An antenna head pans on this shaft, and six wires pass up through it. Heights are in mm on the pan axis, from the base's foot.

- Bearings 10 x 19 x 5 at 33.5 to 38.5 and 51.5 to 56.5. The upper one sits in an 18.99 bore that is open to the sky and ends at 59.5, in a boss 22 across; rain must not run into it.
- The lower inner ring must slide, pushed up by a wave washer 0.8 high (15 N), which is held by a 1.5 washer of 9.1 bore and an M9 x 0.75 nut 2 thick.
- Gear wheel, bore 10, from 41.8 to 51.5, on a 2 x 2 x 8 key; 0.45 N m.
- Code wheel, bore 8, from 24 to 28.3, with an M2 set screw.
- Neck above, of aluminium, 10.5 thick round most of the bore: underside at 61.3, bore 8 H7 and 9.4 deep, 2 mm locating pin at radius 5.7. No screw can reach this joint.
- Wires run in a sleeve of 5.5 outside diameter.
- Bending load from the head 0.98 N m; outdoors.
- 400 a year.

Everything below the upper bearing goes on from underneath, so nothing there is thicker than the 10 mm of the upper journal: 9.97 along the shank, 9.99 where the lower ring slides, then the M9 thread and an 8 mm end. I turn it from 30 mm cold-drawn 303 stainless bar, which needs no plating outdoors, and grind the journals, the shank between them and the spigot.

The bore is 5.6 for the sleeve. A 2 mm key needs a 1.2 mm keyway, which leaves 1.0 mm of wall. The tube's wall is thinnest, 0.8 mm, under the code wheel's flat, where there is hardly any load.

The neck is held by fit alone, so the spigot is 8.028 to 8.037 mm, 0.013 to 0.037 tight in H7. The head's 0.98 N m gives about 26 MPa there. At its tightest the fit itself squeezes the spigot much harder: about 60 MPa on its outside, which makes 250 MPa round its bore, and more at the neck's thicker mouth. Annealed 303 yields at about 240 MPa, so the bar must be cold-drawn. Drawing hardens the middle of so thick a bar least, and the spigot is cut from there, so I order it strain-hardened, with a certified yield of at least 450 MPa. The locating pin has a 2.05 hole in the seat beside it.

An 18 mm collar alone would not keep the rain out: it is narrower than the 18.99 bore, so water would run off its edge, down the 0.5 gap round it and onto the bearing. So the neck's seat above the collar is a 28 mm brim, which drips 3 mm outside the boss. The brim's edge reaches from 61.3 down to 60. Behind that edge, which is 1 mm wide, the underside is cut back by 0.5, so that drops do not creep inward; there it clears the boss by 1.0.

CAD program (OpenSCAD, mm):

```openscad
// Spindle. Hollow, for the six wires in their sleeve.

$fn = 96;
eps = 0.01;

EDGE = 0.4;  // broken edges and lead-ins
PIN_FREE = 2.05;
BEARING_W = 5;
UPPER_BEARING_Z = 51.5;
LOWER_BEARING_Z = 33.5;
KEYWAY_W = 2;
KEYWAY_L = 8;
KEYWAY_DEPTH = 1.2;
KEYWAY_Z = 45.9;
SPINDLE_BORE = 5.6;
SPINDLE_END_D = 8;
SPINDLE_END_Z = 24;
THREAD_D = 9;
THREAD_Z = 28.5;
RELIEF_D = 7.9;
RELIEF_W = 1.3;
JOURNAL_D = 10;
SHANK_D = 9.97;
SHOULDER_D = 12;
FLAT_DEPTH = 0.4;
LOWER_JOURNAL_D = 9.99;  // the wave washer slides the lower bearing's ring along it
COLLAR_D = 18;
COLLAR_Z = 57;
// carries the neck and sheds rain outside the bearing's boss, from a drip edge
BRIM_D = 28;
BRIM_Z = 60;
DRIP_W = 1;
DRIP_H = 0.5;
SPIGOT_D = 8;
SPIGOT_L = 9;
SPIGOT_TIGHT = 0.03;
NECK_PIN_X = 5.7;
NECK_PIN_SET = 2.5;
WAVE_H = 0.8;
JOURNAL_Z = LOWER_BEARING_Z - WAVE_H;
NECK_Z = 61.3;

// A blind hole from z = 0 downward, with its drill point.
module drilled(d, depth) {
    rotate_extrude()
        polygon([[0, eps], [d / 2, eps], [d / 2, -depth], [0, -depth - 0.3 * d]]);
}

SPIGOT_TOP = NECK_Z + SPIGOT_L;
FLAT_X = SPINDLE_END_D / 2 - FLAT_DEPTH;
FLAT_TOP = THREAD_Z - 0.3;

// (radius, z) from the lower end up.
function spindle_profile() =
    let (
        end = SPINDLE_END_D / 2 - 0.015,
        thread = THREAD_D / 2,
        relief = RELIEF_D / 2,
        shank = SHANK_D / 2,
        lower = LOWER_JOURNAL_D / 2,
        journal = JOURNAL_D / 2,
        spigot = (SPIGOT_D + SPIGOT_TIGHT) / 2,
        upper_top = UPPER_BEARING_Z + BEARING_W
    )
    [
        [end - 0.3, SPINDLE_END_Z],
        [end, SPINDLE_END_Z + 0.3],
        [end, THREAD_Z],
        [thread, THREAD_Z + 0.5],
        [thread, JOURNAL_Z - RELIEF_W],
        [relief, JOURNAL_Z - RELIEF_W],
        [relief, JOURNAL_Z],
        [lower - 0.2, JOURNAL_Z],
        [lower, JOURNAL_Z + 0.2],
        [lower, LOWER_BEARING_Z + BEARING_W + 0.5],
        [shank, LOWER_BEARING_Z + BEARING_W + 0.5],
        [shank, UPPER_BEARING_Z],
        [journal, UPPER_BEARING_Z],
        [journal, upper_top],
        [SHOULDER_D / 2, upper_top],
        [SHOULDER_D / 2, COLLAR_Z],
        [COLLAR_D / 2 - 0.3, COLLAR_Z],
        [COLLAR_D / 2, COLLAR_Z + 0.3],
        [COLLAR_D / 2, BRIM_Z + DRIP_H],
        [BRIM_D / 2 - DRIP_W, BRIM_Z + DRIP_H],
        [BRIM_D / 2 - DRIP_W, BRIM_Z],
        [BRIM_D / 2, BRIM_Z],
        [BRIM_D / 2, NECK_Z - 0.3],
        [BRIM_D / 2 - 0.3, NECK_Z],
        [spigot, NECK_Z],
        [spigot, SPIGOT_TOP - 0.8],
        [spigot - 0.3, SPIGOT_TOP]
    ];

module keyway() {
    translate([SHANK_D / 2 - KEYWAY_DEPTH, 0, KEYWAY_Z])
        rotate([0, 90, 0])
            linear_extrude(KEYWAY_W)
                hull()
                    for (side = [-1, 1])
                        translate([side * (KEYWAY_L - KEYWAY_W) / 2, 0])
                            circle(d = KEYWAY_W);
}

bore = SPINDLE_BORE / 2;

difference() {
    rotate_extrude()
        polygon(concat(spindle_profile(), [
            [bore + EDGE, SPIGOT_TOP],
            [bore, SPIGOT_TOP - EDGE],
            [bore, SPINDLE_END_Z + EDGE],
            [bore + EDGE, SPINDLE_END_Z]
        ]));

    keyway();

    // flat for the code wheel's set screw
    translate([FLAT_X, -JOURNAL_D / 2, SPINDLE_END_Z - eps])
        cube([2, JOURNAL_D, FLAT_TOP - SPINDLE_END_Z + eps]);

    translate([NECK_PIN_X, 0, NECK_Z])
        drilled(PIN_FREE, NECK_PIN_SET);
}
```
